- Connects a thigh cuff to the slider that sets its height, on either leg of a child's exoskeleton.
- Datum: knee axis, seen from the side.
- Slider: four M4 threads, 2 and 22 mm above the axis, 68.5 and 95.5 ahead. It lies outboard of the arm, 34 mm high and 37 wide. Its groove for a 16 mm rail is open toward the arm, which has to close it.
- Cuff shell: four M4 screws come from the thigh's side, 70 and 126 mm above, at 13 ahead and 33 behind. Its wing is 72 mm high and wants backing over that height.
- The thigh's centre lies 62 mm inboard of the arm and pushes fore and aft with up to 430 N.
- The thigh link passes 12 mm outboard.
- One shape for left and right is welcome.
- 300 a year.

All eight screws lie in one plane, so a flat plate will do, and a flat plate turned over also fits the other leg. It is laser-cut from 4.76 mm 6061.

The thigh's push acts 62 mm off the plate, which gives 27 N m. The neck between slider and cuff runs at about 45 deg, so it bends and twists under 19 N m each. At 45 mm wide that is 112 MPa of bending and 56 of shear. With 23 MPa in the plane of the plate, it comes to about 165 MPa, against a yield of about 276.

Behind the cuff the plate widens to a 72 mm pad that backs the wing, with a 32 × 30 mm window. The cuff's M4 holes are tapped right through, nearly seven turns, and so work from either face. The slider's holes are 4.5 mm clearance.

The model, in OpenSCAD:

```openscad
// Cuff arm. Closes the slider, and reaches back to the thigh cuff, whose rear wing it backs. The left leg takes it turned over.
// Drawn for the right leg: X runs down the thigh from the knee axis, Y forward, and Z outboard from the arm's inner face.

$fn = 96;
eps = 0.01;

PLATE_5 = 4.76;
CLEARANCE_4 = 4.5;
CUFF_RAIL_Y = 82;
SLIDER_X = -12;
SLIDER_LENGTH = 34;
SLIDER_WIDTH = 37;
SLIDER_SCREWS = [for (x = [-10, 10], y = [-13.5, 13.5]) [x, y]];
THIGH_CUFF_AT = [-98, 13];
THIGH_CUFF_ROWS = [-46, 0];
CUFF_SCREW_X = 28;
CUFF_SCREW_EDGE = 7;
CUFF_SHELL_HEIGHT = 72;

THIGH_CUFF_SCREWS = [for (way = [-1, 1], y = THIGH_CUFF_ROWS) THIGH_CUFF_AT + [way * CUFF_SCREW_X, y]];

function unit(v) = v / norm(v);
function xy(c) = [c[0], c[1]];

// The arc of radius r that rounds corner p, between its neighbours a and b.
function corner_arc(a, p, b, r, steps = 24) =
    let (
        u = unit(a - p),
        v = unit(b - p),
        half_angle = acos(u * v) / 2,
        centre = p + unit(u + v) * r / sin(half_angle),
        from = p + u * r / tan(half_angle) - centre,
        start = atan2(from[1], from[0]),
        sweep = sign(cross(p - a, b - p)) * (180 - 2 * half_angle)
    )
    [for (i = [0 : steps]) centre + r * [cos(start + sweep * i / steps), sin(start + sweep * i / steps)]];

// Round holes up through the plate at the points.
module holes(points, d, depth) {
    for (p = points)
        translate([p[0], p[1], -eps])
            cylinder(d = d, h = depth + 2 * eps);
}

// A face through corners [x, y, radius].
module outline(corners) {
    n = len(corners);
    polygon([
        for (i = [0 : n - 1])
            each corner_arc(xy(corners[(i + n - 1) % n]), xy(corners[i]), xy(corners[(i + 1) % n]), corners[i][2])
    ]);
}

x = THIGH_CUFF_AT[0];
y = THIGH_CUFF_AT[1];
half = CUFF_SHELL_HEIGHT / 2;
x0 = SLIDER_X - SLIDER_LENGTH / 2;
x1 = SLIDER_X + SLIDER_LENGTH / 2;
y0 = CUFF_RAIL_Y - SLIDER_WIDTH / 2 - 1;
y1 = CUFF_RAIL_Y + SLIDER_WIDTH / 2 + 1;
rear = y + THIGH_CUFF_ROWS[0] - CUFF_SCREW_EDGE - 1;

module arm() {
    difference() {
        linear_extrude(PLATE_5)
            difference() {
                outline([
                    [x1, y1, 3],
                    [x0, y1, 6],
                    [x - 8, y + 10, 14],
                    [x - half, y + 10, 6],
                    [x - half, rear, 6],
                    [x + half, rear, 6],
                    [x + half, y - 10, 10],
                    [x1, y0, 10]
                ]);
                translate([x, y + (THIGH_CUFF_ROWS[0] + THIGH_CUFF_ROWS[1]) / 2 - 2])
                    offset(r = 8)
                        square([32 - 2 * 8, 30 - 2 * 8], center = true);
            }
        translate([SLIDER_X, CUFF_RAIL_Y, 0])
            holes(SLIDER_SCREWS, CLEARANCE_4, PLATE_5);
        holes(THIGH_CUFF_SCREWS, 4, PLATE_5);
    }
}

arm();
```
